This piece screws into a female G 1/2 wall fitting, using an open spanner, and carries a slide-on shower arm; it may come tight at any angle, and 3 mm deeper or 5 mm further out than nominal. Measured outward from the tiles, the arm's socket begins at 2 mm, is 18.5 mm in bore from 3 to 28 mm, then narrows at 10 degrees a side to 16.2 mm, which runs from 34.5 to 50 mm; a 13 x 2 O-ring seals there, and a radial M5 x 5 cup-point screw at 14.5 mm, its outer end within 13 mm of the axis, clamps with 2 kN. It must pass 15 L/min, stand 16 bar and 100 N downward at 240 mm, and keep the arm on if the screw backs off one turn; 50,000 are needed a year.

Any final angle must do, so everything the arm touches is turned. I turn the piece from CW617N brass bar, leave it bare because it is hidden, and mill only the hexagon, 16.9 mm across flats.

The hexagon's corners, turned to 18.45 mm, form one land; a 16.15 mm nose forms the other. A 10 degree cone between them guides the arm on.

The screw lands in a groove 15.2 mm across, running from 7 to 20.5 mm. That takes the whole depth range and keeps the screw's outer end 12.6 mm from the axis. The 18.4 mm collar beyond it is 1.6 mm high, so a screw one 0.8 mm turn out still overlaps it by 0.8 mm.

At the deepest setting, 100 N × 236 mm / 280 mm³ = 84 MPa at the groove's wall-side root, hence the 1 mm radius there.

The O-ring's groove, 13.1 mm across, squeezes it by 22.5%. The 10 mm bore leaves 1.55 mm of wall there and carries the flow at 3.2 m/s.

The part in FreeCAD (millimetres):

```python
"""Wall connector. G 1/2 inlet, hexagon, lock groove, collar and seal nose; z = 0 lies in the wall's face."""

import FreeCAD as App
import Part
from FreeCAD import Vector
from math import cos, radians, sin, tan

G_MAJOR = 20.955
PLATE_DEPTH = 10
STEP_L = 8
RAMP_ANGLE = 25  # of the end that the O-ring is pushed over
MOUTH_CHAMFER = 1
SOCKET_BORE = 18.5  # bears on the hexagon's corners; the seal ring passes the screw hole untouched
SEAL_BORE = 16.2  # bears on the connector's nose
CONE_ANGLE = 10  # draws an arm that is started askew into line
SET_PROUD = 5  # it may come tight in the wall fitting so much further out than drawn
SET_DEEP = 3  # or so much further in
SET_SPARE = 0.5
INLET_L = 20
INLET_BORE = 10
HEX_AF = 16.9  # for a 17 mm spanner
PLAY = 0.05  # of hexagon and nose in the sleeve
LOCK_DEPTH = 1.6  # the collar retains the arm until the screw is two turns out
LOCK_ROOT_R = 1
COLLAR_D = 18.4
COLLAR_L = 2
SEAL_GROOVE_D = 13.1
SEAL_AT = 40
SPIGOT_END = 46
TIP_RAMP = 1
CORD = 2
GROOVE_W = 2.7
SCREW_AT = 14.5
SCREW_D = 5
SLEEVE_REAR = PLATE_DEPTH - STEP_L
SOCKET_FROM = SLEEVE_REAR + MOUTH_CHAMFER
TIP_RAMP_L = TIP_RAMP / tan(radians(RAMP_ANGLE))
HEX_D = SOCKET_BORE - PLAY
HEX_FROM = SOCKET_FROM - SET_PROUD
HEX_TO = SCREW_AT - SCREW_D / 2 - SET_PROUD
LOCK_GROOVE_D = COLLAR_D - 2 * LOCK_DEPTH
COLLAR_FROM = SCREW_AT + SCREW_D / 2 + SET_DEEP + SET_SPARE
COLLAR_TO = COLLAR_FROM + COLLAR_L
NOSE_D = SEAL_BORE - PLAY
NOSE_FROM = COLLAR_TO + (COLLAR_D - NOSE_D) / 2 / tan(radians(CONE_ANGLE))
INLET_CHAMFER = (G_MAJOR - HEX_D) / 2


def section(*corners):
    """Corners of a turned piece's half section, each given as (diameter, place on the axis)."""
    return [Vector(d / 2, 0, z) for d, z in corners]


def is_lock_root(edge):
    return (
        isinstance(edge.Curve, Part.Circle)
        and abs(edge.Curve.Radius - LOCK_GROOVE_D / 2) < 1e-3
        and abs(edge.Curve.Center.z - HEX_TO) < 1e-3
    )


profile = section(
    (INLET_BORE, -INLET_L), (HEX_D, -INLET_L), (G_MAJOR, INLET_CHAMFER - INLET_L),
    (G_MAJOR, HEX_FROM - INLET_CHAMFER), (HEX_D, HEX_FROM), (HEX_D, HEX_TO),
    (LOCK_GROOVE_D, HEX_TO), (LOCK_GROOVE_D, COLLAR_FROM), (COLLAR_D, COLLAR_FROM), (COLLAR_D, COLLAR_TO),
    (NOSE_D, NOSE_FROM), (NOSE_D, SPIGOT_END - TIP_RAMP_L), (NOSE_D - 2 * TIP_RAMP, SPIGOT_END),
    (INLET_BORE, SPIGOT_END))
connector = Part.Face(Part.makePolygon(profile + profile[:1])).revolve(Vector(0, 0, 0), Vector(0, 0, 1), 360)
connector = connector.makeFillet(LOCK_ROOT_R, [e for e in connector.Edges if is_lock_root(e)])

groove_base = Vector(0, 0, SEAL_AT - GROOVE_W / 2)
seal_groove = Part.makeCylinder(SEAL_GROOVE_D / 2 + CORD, GROOVE_W, groove_base).cut(
    Part.makeCylinder(SEAL_GROOVE_D / 2, GROOVE_W, groove_base))

hex_r = HEX_AF / cos(radians(30)) / 2
hex_corners = [
    Vector(hex_r * cos(radians(60 * i)), hex_r * sin(radians(60 * i)), HEX_FROM)
    for i in range(6)
]
hexagon = Part.Face(Part.makePolygon(hex_corners + hex_corners[:1])).extrude(Vector(0, 0, HEX_TO - HEX_FROM))
hex_flats = Part.makeCylinder(G_MAJOR / 2, HEX_TO - HEX_FROM, Vector(0, 0, HEX_FROM)).cut(hexagon)

result = connector.cut(seal_groove).cut(hex_flats).removeSplitter()
Part.show(result)
```
